This is the fixed core of a small outer-rotor gimbal motor: it holds the stator and both shaft bearings and bolts to a housing, 3,000 a year. Measured from the housing's seat (z = 0, rotor side positive), the housing has a 15 mm bore, a 27 mm boss, three M1.6 screws (radius 10.3 mm; 0°, 120°, 240°) and a 2 mm dowel (radius 10 mm; 30°). The stator has a 13.6 mm bore and sits from z = 4.3 to 8.8. The bearings are 12 × 3.5 mm, with outer faces at z = −5.6 and 9.3; the rear one locates the shaft, the front one floats on a 0.5 mm wave washer. The rotor's sleeve starts at z = 3.0. Stop pins of 1.5 mm, 11.45 mm off the axis at 90° and 275°, take 105 N, and a bearing about 220 N. Three motor leads and their 4.2 × 1.2 mm plug pass at radius 9.6 mm, 210°; a slit silicone sleeve, 3 mm outside, is then squeezed in round the leads.

Bearing seats, spigot and stator seat must share one axis, so the hub is turned from 7075 bar, then drilled and slotted. The flange is 2.7 mm thick, which leaves 0.3 mm to the turning sleeve and gives the M1.6 threads and pins their depth.

The front bore is 12.008 mm, so that the outer ring can slide on its washer. The rear bore is 12.02 mm, with room for adhesive. Between them a land of 10.2 mm bore takes a pull on the shaft and backs the washer.

The tube is only 0.77 mm thick round the front bearing. At the land's end 220 N × 2.25 mm bends it by about 5 MPa, so the stator can keep its small bore. A shoulder 0.7 mm high stops the laminations at z = 4.3. A 2.8 mm hole with a 5.2 × 1.5 mm slot across it passes the leads and their plug, and the hole grips the 3 mm sleeve. Two pin holes, at 90° and 275°, let one hub serve joints with one stop pin or two.

The model, in build123d:

```python
"""Hub. Stator hub: the bright ring, with one bearing in the tube in front and one in the spigot behind."""

import math
from dataclasses import dataclass
from build123d import *

ROLL_STOPS, TILT_STOPS = (-137, 8), (-5, 315)
M16 = 1.6
PIN_SEAT = 2.02
SLIP = 0.03
BOND = 0.05
FLOAT_PLAY = 0.008
BEARING_BOND = 0.02
LEAD_IN, EDGE = 0.3, 0.2
THIRDS = (0, 120, 240)


@dataclass(frozen=True)
class Motor:
    """Sizes of a motor. ring_h, seam, face, boss, web, core and tube_end are heights from the hub's seat toward the rotor; spigot_h runs the other way."""

    ring_d: float  # the bright flange of the hub
    ring_h: float
    rotor_d: float
    seam: float  # flux sleeve to rotor cap
    face: float  # the cap's face, where the next link is screwed on
    sleeve_bore: float
    boss: float  # inner face of the cap's boss
    boss_d: float
    web: float  # inner face of the cap's web
    stator_d: float
    core: float  # shoulder under the laminations
    stack: float
    tube_d: float
    tube_end: float  # the front bearing's face; the cap's collar and the magnet ring end here too
    spigot_d: float
    spigot_h: float  # the rear bearing's face
    bearing: tuple  # outside, width
    washer: tuple  # the wave washer's outside and bore
    pilot_h: float  # the shaft beyond the cap, in the next link
    shaft_bore: float
    arm_screw_r: float
    pin_r: float
    pin_angle: float
    hub_screw_r: float
    hub_screw_angles: tuple
    dowel: tuple  # radius, angle
    leads: tuple  # radius, angle


SMALL = Motor(
    ring_d=27, ring_h=2.7, rotor_d=26.7, seam=11.1, face=13.2, sleeve_bore=25.1, boss=10.2, boss_d=16, web=12.1,
    stator_d=22, core=4.3, stack=4.5, tube_d=13.6, tube_end=9.3, spigot_d=15, spigot_h=5.6, bearing=(12, 3.5), washer=(11.7, 9.8),
    pilot_h=1, shaft_bore=5.8, arm_screw_r=6.2, pin_r=6.2, pin_angle=-35,
    hub_screw_r=10.3, hub_screw_angles=THIRDS, dowel=(10, 30), leads=(9.6, 210))
MAGNET_STEP = 0.2
SHOULDER = 0.7
LAND = 0.9
WASHER_H = 0.5
LEAD_HOLE = 2.8
LEAD_SLOT = (5.2, 1.5)
STOP_PIN_SEAT = 1.55
STOP_ANGLE = 90
LUG_ROOT = 0.9
STOP_R = SMALL.sleeve_bore / 2 - MAGNET_STEP - LUG_ROOT
LUG_TOUCH = (360 - TILT_STOPS[1] + TILT_STOPS[0]) / 2  # degrees from the middle of the stop lug in the rotor's sleeve to a pin that it touches
STOP_ANGLES = (STOP_ANGLE, STOP_ANGLE + 2 * LUG_TOUCH + ROLL_STOPS[1] - ROLL_STOPS[0])


def polar(radius, angle):
    return radius * math.cos(math.radians(angle)), radius * math.sin(math.radians(angle))


def ring_of(radius, angles):
    return [polar(radius, angle) for angle in angles]


def turned(*profile):
    """A solid of revolution about z through (radius, z) points."""
    with BuildPart() as body:
        with BuildSketch(Plane.XZ):
            Polygon(*profile, align=None)
        revolve(axis=Axis.Z)
    return body.part


def spacer_ends(m):
    """The rear and the front inner ring's faces."""
    return m.bearing[1] - m.spigot_h, m.tube_end - m.bearing[1]


def hub_profile(m):
    outside_d, end, (rear_face, front_face) = m.bearing[0], m.tube_end, spacer_ends(m)
    front, rear, land = (outside_d + FLOAT_PLAY) / 2, (outside_d + BEARING_BOND) / 2, outside_d / 2 - LAND
    spigot, tube, ring = (m.spigot_d - SLIP) / 2, (m.tube_d - BOND) / 2, m.ring_d / 2
    outside = [(tube - EDGE, end), (tube, end - EDGE), (tube, m.core), (m.tube_d / 2 + SHOULDER, m.core), (m.tube_d / 2 + SHOULDER, m.ring_h),
               (ring - EDGE, m.ring_h), (ring, m.ring_h - EDGE), (ring, 0), (spigot, 0), (spigot, LEAD_IN - m.spigot_h), (spigot - LEAD_IN, -m.spigot_h)]
    inside = [(front + LEAD_IN, end), (front, end - LEAD_IN), (front, front_face - WASHER_H), (land, front_face - WASHER_H),
              (land, rear_face), (rear, rear_face), (rear, LEAD_IN - m.spigot_h), (rear + LEAD_IN, -m.spigot_h)]
    return outside, inside


m = SMALL

outside, inside = hub_profile(m)
with BuildPart() as hub:
    add(turned(*outside, *inside[::-1]))
    with Locations(ring_of(m.hub_screw_r, m.hub_screw_angles)):
        Hole(M16 / 2)
    with Locations(polar(*m.dowel)):
        Hole(PIN_SEAT / 2)
    with BuildSketch():
        with PolarLocations(m.leads[0], 1, m.leads[1]):
            Circle(LEAD_HOLE / 2)
            SlotOverall(*LEAD_SLOT, rotation=90)
    extrude(amount=m.ring_h, mode=Mode.SUBTRACT)
    if m is SMALL:
        with Locations(ring_of(STOP_R, STOP_ANGLES)):
            Hole(STOP_PIN_SEAT / 2)

result = hub.part
```
